Inside each driven wheel, two 6204 bearings sit on a fixed 20 mm axle. Their outer rings rest against hub shoulders 20 mm apart. Design the piece that keeps the inner rings at the same distance while the axle's M8 end screw clamps the stack; allow 15 kN. Measured from the axle's centreline, the inner rings' faces reach a radius of 14.3 mm, and the hub's bore between the bearings has a radius of 20.5 mm. The piece must not touch seals or outer rings, which turn. It stands still, in a closed space with little moisture. Four wheels a vehicle make 400 a year.

The clamp force must pass through the inner rings only, so this is a plain ring exactly 20 mm long, equal to the distance between the shoulders. If it were shorter, the end screw would press the inner rings together and load the balls sideways.

The outside is 28 mm, just inside the inner rings' 28.6 mm, and leaves 6.5 mm to the turning hub. A 20.2 mm bore slides over the axle. Both outer edges have 0.5 mm chamfers, which leave an end face from 20.2 to 27 mm: 252 mm². At 15 kN that is 60 MPa, low for steel.

Free-cutting bar is drilled, parted off and faced, since the length is the size that matters. Zinc plating keeps off rust.

CAD program (build123d, mm):

```python
"""Bearing spacer."""

from build123d import *

WHEEL_WIDTH = 40
TRACK = 280
AXLE_D = 20
BEARING_WIDTH = 14
HUB_X = 104
HUB_RECESS = 8
HUB_RIM_Z = (TRACK - WHEEL_WIDTH) / 2 - HUB_X
HUB_LENGTH = HUB_RIM_Z + WHEEL_WIDTH
HUB_SEAT_Z = HUB_LENGTH - HUB_RECESS - BEARING_WIDTH
SPACER_D = 28
SPACER_LENGTH = HUB_SEAT_Z - BEARING_WIDTH


def section(points, on=Plane.XZ):
    """A closed outline; on the XZ plane, the (radius, z) half section of a round piece."""
    with BuildSketch(on) as outline:
        with BuildLine():
            Polyline(*points, close=True)
        make_face()
    return outline.sketch


def ring_profile(outer, inner, length, edge=0.5):
    """A ring with both ends chamfered outside."""
    return [(inner / 2, 0), (outer / 2 - edge, 0), (outer / 2, edge), (outer / 2, length - edge), (outer / 2 - edge, length), (inner / 2, length)]


SPACER_PROFILE = ring_profile(SPACER_D, AXLE_D + 0.2, SPACER_LENGTH)
profile = SPACER_PROFILE

with BuildPart() as piece:
    revolve(section(profile), Axis.Z)

result = piece.part
```
